- Catches a floor sweeper's dirt: at least 8 litres, up to 10 kg. One person draws it out backwards and tips it empty.
- Datum: drive axle's middle, at floor level; y forward, in mm.
- Two rails, from 240 to 268 off centre, carry it. Their tops are 100 up at y −68 and fall 5° to the tail.
- Stops at y −68. Two pegs go on the front wall, 247 off centre, 118 up.
- Also on the front wall: a rubber lip on five M4 screws, 44 up, at 0, 90 and 180 off centre; the safety switch's magnet on two, 231 to the right, 157 and 173 up. A foam seal bears on the wall from 201 to 211 off centre.
- Dirt is thrown in from the front, below 175 up, over a width of 394.
- A soft roof gasket, underside 186.5 up, must be pressed 3 to 4.
- Outer cover: inside radius 348.5. Its skirt, 345.8 inside, turns in under the tub with a round of 53.4, to a floor whose top is 17.3 up at y −68 and rises 5° to the tail; this is open within radius 305. Screw ends reach in to radius 340, four of them beside the tub: 25° either side of the tail, 105 up, and 50° either side, 97 up.
- Ramps: stay above a plane 15 up at y −68, rising 5° to the tail.
- A pull handle and latch, 112 wide and 37 deep, fit at the tail inside the cover. M4 screws hold the handle 46 off centre, 138 and 176 up, and the latch 15 off centre, 166 up.
- 200 a year.

This is a large, knocked-about tub in small numbers, so I rotomould it in HDPE: tough, and the mould is cheap. It is cast as a closed tank with 3 mm walls, then routed open.

The rim is 190 mm up, 3.5 mm into the gasket. An inward flange of 20 mm is left round the opening to keep the walls from folding in. The front mouth is 384 mm wide, with its sill 138 mm up; about 11 litres fit below it. The mouth is 5 mm short of the dirt's stream at each side, so that the foam seal still lands on the wall when the tub sits 5 mm aside; what strikes the wall there drops back to be swept up again. The opening runs out into the mouth, so no flange crosses the dirt's way out when the tub is tipped forward.

Moulded ledges reach 262 mm off centre and lap the rails by 22 mm; the body below is 235 mm, 5 mm clear of them. Shrinkage may vary by 1 %, about 2.6 mm a side, so it neither jams nor drops on the rails.

Two other fits don't bear that 1 % unaided. Over the 90 mm from ledge to rim it is 0.9 mm, so the gasket would be pressed 2.6 to 4.4 mm, not 3 to 4: that height has its own limit of ±0.5 mm, held by cooling each tub on a fixture, and checked. At the tail are the cover's screw ends. Toward those at 50°, the worst, a large tub grows 2.9 mm, and what is left of its side play can take 2 mm more. With a radius of 338 mm the tail would be only 2 mm away, and could strike them; at 333 mm it is 7 mm away, and at worst 2.1 mm is left. I ask the roof's designer to bring the gasket's curve at the tail in by the same 5 mm, or the rim meets only its inner edge.

The floor rises 5° for ramps, and three raised beads stiffen it. A bay 128 mm wide in the tail takes handle and latch. The 6 mm holes are for rivet nuts.

The part in CadQuery (millimetres):

```python
"""Hopper. An open tub that holds 11 litres below its sill, drawn with its floor level: it is turned 5° about the datum's x axis, tail down, which puts the floor 11.3 up. The sizes below are as it sits in the sweeper. The ledges that carry it lap the rails by 22, with 5 of side play, so 1 % of moulding scatter neither jams nor drops it."""

import math
import cadquery as cq

DRUM_R = 350
AXLE_Z = 71
RAKE = 5  # the tub's floor rises toward the tail by this, in degrees
SKIRT_DEPTH = 62
SKIRT_WALL = 2.6
SWITCH_AT = (231, 165)
SWITCH_HOLES = 16
FLAP_SCREW_X = (-180, -90, 0, 90, 180)
HOPPER_X, HOPPER_FRONT, HOPPER_R, HOPPER_TOP, HOPPER_WALL, HOPPER_CORNER, HOPPER_FILLET = 235, -68, 333, 190, 3, 8, 50  # the radius keeps even a large tub 2 clear of the cover's screw ends; the rim's height over the ledges is held to ±0.5
RIM_FLANGE, OPENING_CORNER = 20, 6
LEDGE_X, LEDGE_Z, LEDGE_ROOT, SLOPE = 262, 100, 4, 5  # ledges and rails fall toward the tail by the slope, in degrees
BAY_X, BAY_Y, BAY_CORNER = 64, -291, 6
BEAD_X, BEAD_ENDS, BEAD_R, BEAD_H = (-120, 0, 120), (-100, -235), 16, 6
MOUTH_W = 384
MOUTH_CORNER = 10
SILL_Z = 138
LIP_SCREW_Z = 44
PEG_AT = (247, 118)
GRIP_SCREWS = [(s * 46, z) for s in (-1, 1) for z in (138, 176)]
BOLT_Z = 166
BOLT_EARS = 30
UP = cq.Vector(0, math.sin(math.radians(RAKE)), math.cos(math.radians(RAKE)))  # plumb once the floor is level


def tilted(part, angle):
    """The part turned about the x axis."""
    return part.rotate((0, 0, 0), (1, 0, 0), angle)


def on_floor(part):
    """The part moved from the datum to the tub's floor."""
    return tilted(part.translate((0, 0, SKIRT_WALL - SKIRT_DEPTH)), -RAKE).translate((0, 0, AXLE_Z))


def creases(part):
    """Its sharp edges."""
    faces = part.faces().vals()

    def sharp(edge):
        middle = edge.positionAt(0.5)
        sides = [face.normalAt(middle) for face in faces if any(edge.isSame(e) for e in face.Edges())]
        return sides[0].dot(sides[-1]) < 0.99

    return part.edges().filter(sharp)


def block(more):
    """The room between the ledges' outer sides, behind the front."""
    return (
        cq.Workplane("XY")
        .box(2 * (LEDGE_X + more), DRUM_R + HOPPER_FRONT + more, HOPPER_TOP, centered=(True, False, False))
        .translate((0, -DRUM_R, 0))
    )


def bay(inset):
    """The room in the tub's tail for its grip and bolt."""
    return (
        cq.Workplane("XY")
        .box(2 * (BAY_X + inset), 100, HOPPER_TOP, centered=(True, True, False))
        .edges("|Z")
        .fillet(BAY_CORNER + inset)
        .translate((0, BAY_Y + inset - 50, 0))
    )


def floor_bead(inset):
    r = BEAD_R + inset
    front, tail = BEAD_ENDS
    d = r * math.sqrt(0.5)
    return (
        cq.Workplane("XY")
        .moveTo(0, front + r)
        .threePointArc((d, front + d), (r, front))
        .lineTo(r, tail)
        .threePointArc((d, tail - d), (0, tail - r))
        .close()
        .revolve(360, (0, 0), (0, 1))
    )


def hopper_body(inset=0):
    """The closed tank that the tub is cut from, as a solid."""
    x, top = HOPPER_X - inset, HOPPER_TOP - inset
    below_floor = (
        cq.Workplane("XY")
        .box(3 * DRUM_R, 3 * DRUM_R, DRUM_R, centered=(True, True, False))
        .translate((0, 0, inset - DRUM_R))
    )
    under_ledge = (
        cq.Workplane("XY")
        .box(DRUM_R - x, 2 * DRUM_R, DRUM_R + inset, centered=(False, True, False))
        .translate((x, 0, -DRUM_R))
        .edges("|Y and <X and >Z")
        .fillet(LEDGE_ROOT + inset)
    )
    under_ledge = tilted(under_ledge, SLOPE).translate((0, HOPPER_FRONT, LEDGE_Z))
    body = (
        cq.Workplane("XY")
        .cylinder(2 * top, HOPPER_R - inset)
        .rotate((0, 0, 0), (0, 0, 1), 90)
        .cut(on_floor(below_floor))
        .faces("<Z")
        .edges()
        .fillet(HOPPER_FILLET - inset)
        .intersect(block(-inset))
        .cut(under_ledge.mirror("YZ"))
        .cut(under_ledge)
        .cut(bay(inset))
    )
    body = creases(body).fillet(HOPPER_CORNER - inset)
    for u in BEAD_X:
        body = body.cut(on_floor(floor_bead(inset).translate((u, 0, BEAD_H - BEAD_R))))
    return body


def hopper_opening():
    """The plan of the opening in its top. It leaves a flange that keeps the walls from folding in, and runs out into the mouth, over which the tub is emptied."""
    return (
        rim_plan(-RIM_FLANGE - OPENING_CORNER)
        .faces(">Z")
        .wires()
        .toPending()
        .offset2D(OPENING_CORNER, "arc")
        .extrude(-HOPPER_TOP, combine=False)
        .union(
            cq.Workplane("XY")
            .box(MOUTH_W, 3 * RIM_FLANGE, HOPPER_TOP, centered=(True, True, False))
            .translate((0, HOPPER_FRONT, 0))
        )
        .faces(">Z")
        .val()
    )


def hopper_fixings():
    """The places (x, z) of its rivet nuts, by the y of their wall."""
    lip = [(x, LIP_SCREW_Z) for x in FLAP_SCREW_X]
    magnet = [(SWITCH_AT[0], SWITCH_AT[1] + s * SWITCH_HOLES / 2) for s in (-1, 1)]
    peg = [(s * PEG_AT[0], PEG_AT[1]) for s in (-1, 1)]
    return {HOPPER_FRONT: lip + magnet + peg, BAY_Y: GRIP_SCREWS + bolt_screws()}


def bolt_screws():
    return [(s * BOLT_EARS / 2, BOLT_Z) for s in (-1, 1)]


def rim_plan(more):
    """The outline of the hopper's rim, grown by more, as a column up to its top."""
    return cq.Workplane("XY").circle(HOPPER_R + more).extrude(HOPPER_TOP).intersect(block(more)).cut(bay(-more))


hopper = hopper_body().cut(hopper_body(HOPPER_WALL))

reach = UP * (2 * HOPPER_CORNER)
opening = cq.Solid.extrudeLinear(hopper_opening().translate(reach * -1), reach * 2)
hopper = hopper.cut(cq.Workplane(obj=opening))

mouth = (
    cq.Workplane("XY")
    .box(MOUTH_W, 4 * HOPPER_WALL, 2 * (HOPPER_TOP - SILL_Z))
    .edges("|Y")
    .fillet(MOUTH_CORNER)
    .translate((0, HOPPER_FRONT, HOPPER_TOP))
)
hopper = hopper.cut(mouth)

for y, places in hopper_fixings().items():
    hopper = hopper.cut(cq.Workplane("XZ", origin=(0, y, 0)).pushPoints(places).circle(6 / 2).extrude(5, both=True))

result = tilted(hopper, RAKE)
```
